50,000 of these a year: the intermediate shaft of a toy clockwork motor. It turns at about 60 rpm, oiled.

Take z from the middle of the frame. The frame plates are 0.5 mm thick with inner faces at z ±9.5, and have 1.6 mm holes. A brass pinion with a 1.5 mm bore, a wheel riveted to its lower end, occupies z 4.0 to 9.3. It must stay there and turn with the shaft. The main wheel pushes the pinion sideways with 6.7 N at z 7.6, and the riveted wheel adds 2.2 N at z 4.5. Torque passes from pinion to wheel directly.

A spring cup leaves a radius of 1.6 mm below z 0. Bars move beyond z ±14.

For assembly the shaft must stand upright in a nest below the lower plate. The upper plate then goes on, finding the neighbouring pivots at z 13.2 and 11.2 and yours between them.

Pivots of 1.5 mm run in the 1.6 mm holes. The sideways loads bend the shaft with at most 19 N mm near the pinion; on 1.5 mm that is under 60 MPa, so plain C10C will do, and it heads well.

Between the plates the shaft is 2 mm thick, from z -9.3 to 4.0. One end of this body is a shoulder with 0.2 mm of play at the lower plate. The other is the stop that the pinion is pressed against. Toward the upper plate the pinion's own end face, at 9.3, does the same duty, so no second collar is needed.

A knurl of 1.6 mm diameter grips the pinion's 1.5 mm bore up to z 8.3. It has to carry no drive.

The lower end runs to z -12.5, 2.5 mm beyond the plate, to stand in the nest. The upper end stops at 12, between its neighbours, and both are chamfered 0.45 mm.

The model, in OpenSCAD:

```openscad
// Second shaft.

$fn = 96;

FRAME_W = 19;
END_PLAY = 0.2;
PIVOT_D = 1.5;
CHAMFER = 0.45;
SHOULDER = FRAME_W / 2 - END_PLAY;
NEST_END = FRAME_W / 2 + 3; // the shafts reach through the frame into a nest, which holds them upright while the plate goes on
SECOND_END = 12;
KNURL = 0.1; // a knurl stands so much over its bore
WHEEL_T = 0.5;
PINION_L = 4.5;
RIVET_H = 0.3;
SECOND_PINION_Z = SHOULDER - PINION_L;
STAFF_D = 2;
PINION_KNURL = PINION_L - 1;

// The half section of a shaft from [diameter, from, to] steps, with a chamfer at each end.
function turned(steps) =
    let (
        points = [for (s = steps) for (z = [s[1], s[2]]) [s[0] / 2, z]],
        last = len(points) - 1,
        r0 = points[0][0],
        z0 = points[0][1],
        r1 = points[last][0],
        z1 = points[last][1]
    )
    concat(
        [[0, z0], [r0 - CHAMFER, z0], [r0, z0 + CHAMFER]],
        [for (i = [1 : last - 1]) points[i]],
        [[r1, z1 - CHAMFER], [r1 - CHAMFER, z1], [0, z1]]
    );

// A shaft whose pinion, at z, is pressed over a knurl up to a shoulder.
function pinion_shaft(z, start, end) =
    let (stop = z - WHEEL_T - RIVET_H)
    [
        [PIVOT_D, start, -SHOULDER],
        [STAFF_D, -SHOULDER, stop],
        [PIVOT_D + KNURL, stop, z + PINION_KNURL],
        [PIVOT_D, z + PINION_KNURL, end]
    ];

SECOND_SHAFT_STEPS = pinion_shaft(SECOND_PINION_Z, -NEST_END, SECOND_END);

rotate_extrude()
    polygon(turned(SECOND_SHAFT_STEPS));
```
